- Closes the lower end of the upright axis on a glue robot.
- Datum: middle of the axis housing's back, at this piece's underside; x across, y rearward, z up. The housing's lower end is at z 8.
- The housing is 94 wide and reaches forward to y -56. It has M4 threads 10 deep at x ±40, y -10.
- A front cover is screwed to it at y -56, with M3 at x ±15, z 4.
- Fixtures and hands pass below, so nothing may stand out under z 0.
- No working load, only knocks; indoor air and glue.
- Quantity: 300 a year.

The housing's end sets the outline, 94 x 56 mm, and the gap to the datum sets 8 mm of thickness. The blank is laser-cut from 6061-T6 plate and drilled in a jig.

Two M4 screws from below hold it. They are countersunk, so the underside stays smooth above the fixtures. An M4 x 16 screw passes the plate and enters the housing by 8 mm, which is two diameters.

The front cover needs threads in the plate's edge. Two M3 holes, 7.5 mm deep at mid-thickness, have 2.5 mm of metal above and below them. A thin sheet could close the housing but couldn't take these screws without a folded flange.

The outline's corners are rounded to 1 mm.

The part in CadQuery (millimetres):

```python
"""Z foot."""

import math
import cadquery as cq

Z_W = 94
Z_D = 56
Z_CAP_T = 8
Z_PORT = (40, 10)
Z_COVER_SCREW = 15
BOTH = (-1, 1)
COARSE = {3: 0.5, 4: 0.7, 5: 0.8, 6: 1}
CLEARANCE = {3: 3.4, 4: 4.5, 5: 5.5, 6: 6.6}


def countersunk(size):
    return CLEARANCE[size], math.ceil(22.4 * size - 0.01) / 10, 90


def tapped(size, depth):
    """A blind one is drilled three pitches deeper than its thread."""
    pitch = COARSE[size]
    return size - pitch, size, depth, depth + 3 * pitch


Z_CAP_SCREWS = [(i * Z_PORT[0], -Z_PORT[1]) for i in BOTH]

foot = (
    cq.Workplane("XY", origin=(0, -Z_D, 0))
    .box(Z_W, Z_D, Z_CAP_T, centered=(True, False, False))
    .edges("|Z")
    .fillet(1)
)

# Cap screws, countersunk from below
foot = (
    foot.copyWorkplane(cq.Workplane("YX"))
    .pushPoints([(y, x) for x, y in Z_CAP_SCREWS])
    .cskHole(*countersunk(4))
)

# Cover screws, tapped into the front face
foot = (
    foot.copyWorkplane(cq.Workplane("XZ", origin=(0, -Z_D, Z_CAP_T / 2)))
    .pushPoints([(i * Z_COVER_SCREW, 0) for i in BOTH])
    .cboreHole(*tapped(3, 7.5))
)

result = foot
```
